In a rotary drive this ring holds two bearings in their housing and carries the sensors; eight a year. Heights count outward from the outer bearing ring's face. The housing is 54 mm across with a 37 mm bore, ends at 1.7 mm and has four M3 threads on a 45 mm circle, 45° and 135° either side of the encoder lead's direction. Inside turn a 32 mm lock nut up to 6 mm and a cam of 15.5 mm radius from 7 to 11 mm. A fixed encoder, 37 mm across, lies from 12 to 19 mm; its 2.5 mm lead leaves sideways at 15.5 mm. Two M5 × 0.5 switches face the cam, 101° either side of the lead's direction. A cap seats at 20 mm. A 5 mm stop pin on the 45 mm circle, opposite the lead, takes 280 N.

One ring does four jobs, so I stack them along the axis. A 36.97 mm pilot presses on the bearing. The body starts at 2 mm, which leaves 0.3 mm to the housing, so the screws clamp the bearing and not the housing's end.

A 33.5 mm bore clears the nut by 0.75 mm and the cam by 1.25 mm all round. From 12 mm on it opens to 37.05 mm as the encoder's seat. The 54 mm outside leaves 10 mm of wall at the cam, enough thread to set and lock the switches.

The encoder can't be threaded in by its lead, so a 3 mm slot runs from the 4 mm outlet to the open end. The stop pin is pressed into a reamed hole 18 mm long, which bears 280 N with little pressure.

It is turned from 6061-T6 bar so that pilot and seat run true, then drilled. The slot is milled last.

CAD program (build123d, mm):

```python
"""Bearing retainer. The outer bearing ring's face, from which the brief's heights count, lies at z = 121; +z points outward."""

import math
from typing import NamedTuple
from build123d import *

FLIP = Rot(180, 0, 0)
COARSE = {2: 0.4, 2.5: 0.45, 3: 0.5, 4: 0.7, 5: 0.8, 6: 1, 8: 1.25, 10: 1.5}
CLEAR = {2: 2.4, 2.5: 2.9, 3: 3.4, 4: 4.5, 5: 5.5, 6: 6.6, 8: 9, 10: 11}
SIDES = (-1, 1)
DRILL_POINT = 118


def tan(degrees):
    return math.tan(math.radians(degrees))


def every(count, start=0):
    """Evenly spaced azimuths. Azimuth 0 is the front (-y), and 90 is the right (+x)."""
    return [start + 360 * k / count for k in range(count)]


def polar(radius, azimuth, z=0):
    """A place at that radius and azimuth, with -y pointing outward."""
    return Rot(0, 0, azimuth) * Pos(0, -radius, z)


def ring(pcd, count, z, start=0):
    return [polar(pcd / 2, a, z) for a in every(count, start)]


def radial(d, z, azimuths):
    """Places on a cylinder, with +z pointing outward."""
    return [polar(d / 2, a, z) * Rot(90, 0, 0) for a in azimuths]


def lifted(spots, by):
    return [spot * Pos(0, 0, by) for spot in spots]


class Holes(NamedTuple):
    """Like holes. Each spot lies in a mouth, with +z pointing out of the metal."""

    spots: list
    d: float
    depth: float
    kind: str = "drill"  # drill, ream or tap (through), or blind drill, blind ream or blind tap
    fine: float = 0  # pitch of a fine thread
    sink: float = 0  # diameter of a countersink

    @property
    def pitch(self):
        return self.fine or COARSE[self.d]


def drilled(*sets):
    """The metal that these holes take away; a blind thread has three pitches of core hole under it, and other blind holes end in the drill's point."""
    out = []
    for holes in sets:
        tool = Solid.make_cylinder(holes.d / 2, holes.depth + 1, Plane.XY.offset(-holes.depth))
        if holes.kind == "blind tap":
            tool += Solid.make_cylinder((holes.d - holes.pitch) / 2, holes.depth, Plane.XY.offset(-holes.depth - 3 * holes.pitch))
        elif "blind" in holes.kind:
            tool += Pos(0, 0, -holes.depth) * FLIP * Solid.make_cone(holes.d / 2 - 0.1, 0, (holes.d / 2 - 0.1) / tan(DRILL_POINT / 2))
        if holes.sink:
            tool += Solid.make_cone(0, holes.sink / 2, holes.sink / 2, Plane.XY.offset(-holes.sink / 2))
        out += [spot * tool for spot in holes.spots]
    return out


def half_section(*points):
    """Half of a turned piece, from corners (diameter, z) or (diameter, z, chamfer)."""
    spots = [Vector(p[0] / 2, p[1]) for p in points]
    line = []
    for k, (spot, p) in enumerate(zip(spots, points)):
        neighbours = (spots[k - 1], spots[(k + 1) % len(spots)])
        line += [spot + (n - spot).normalized() * p[2] for n in neighbours] if len(p) > 2 else [spot]
    return Plane.XZ * Face(Wire.make_polygon(line))


PITCH_RANGE = 90
BEARING_D = 37
BEARING_W = 9
HOUSING_D = 54
CAP_PCD = 45
BEARING_Z = 103
NUT_Z = BEARING_Z + 2 * BEARING_W
RETAINER_Z = NUT_Z + 2
CAM_Z = 128
CAM_T = 4
LIMIT_LEAD = 11  # the lobe's edge runs 9 degrees ahead, so a switch trips 2 degrees past the range
ENCODER_Z, ENCODER_T, RETAINER_END, DRIVE_CAP_T = 133, 7, 141, 4
STOP_PIN_D = 5
CAP_SCREWS = ring(CAP_PCD, 4, 0, 45)
RETAINER_HOLES = Holes(lifted(CAP_SCREWS, RETAINER_END), CLEAR[3], RETAINER_END - RETAINER_Z)
LIMIT_THREADS = Holes(radial(HOUSING_D, CAM_Z + CAM_T / 2, [180 + side * (PITCH_RANGE + LIMIT_LEAD) for side in SIDES]), 5, 11, "tap", fine=0.5)
ENCODER_OUTLET = Holes(radial(HOUSING_D, ENCODER_Z + ENCODER_T / 2, [180]), 4, 9.5)
ENCODER_SLOT = 3  # from the outlet to the retainer's mouth, so that the encoder goes in with its lead
STOP_PIN_SEAT = Holes([polar(CAP_PCD / 2, 0, RETAINER_END + DRIVE_CAP_T)], STOP_PIN_D, DRIVE_CAP_T, "ream")
RETAINER_PIN_SEAT = Holes(lifted(STOP_PIN_SEAT.spots, -DRIVE_CAP_T), STOP_PIN_D - 0.03, RETAINER_END - RETAINER_Z, "ream")  # a press fit

pilot, seat = BEARING_D - 0.03, BEARING_D + 0.05
with BuildPart() as part:
    revolve(half_section((33.5, NUT_Z, 0.3), (pilot, NUT_Z, 0.4), (pilot, RETAINER_Z), (HOUSING_D, RETAINER_Z, 0.5), (HOUSING_D, RETAINER_END, 0.5),
                         (seat, RETAINER_END, 0.4), (seat, ENCODER_Z), (33.5, ENCODER_Z, 0.3)), Axis.Z)
    with Locations((0, 0, ENCODER_Z + ENCODER_T / 2)):
        Box(ENCODER_SLOT, HOUSING_D, ENCODER_T, align=(Align.CENTER, Align.MIN, Align.MIN), mode=Mode.SUBTRACT)
    add(drilled(RETAINER_HOLES, RETAINER_PIN_SEAT, LIMIT_THREADS, ENCODER_OUTLET), mode=Mode.SUBTRACT)

result = part.part
```
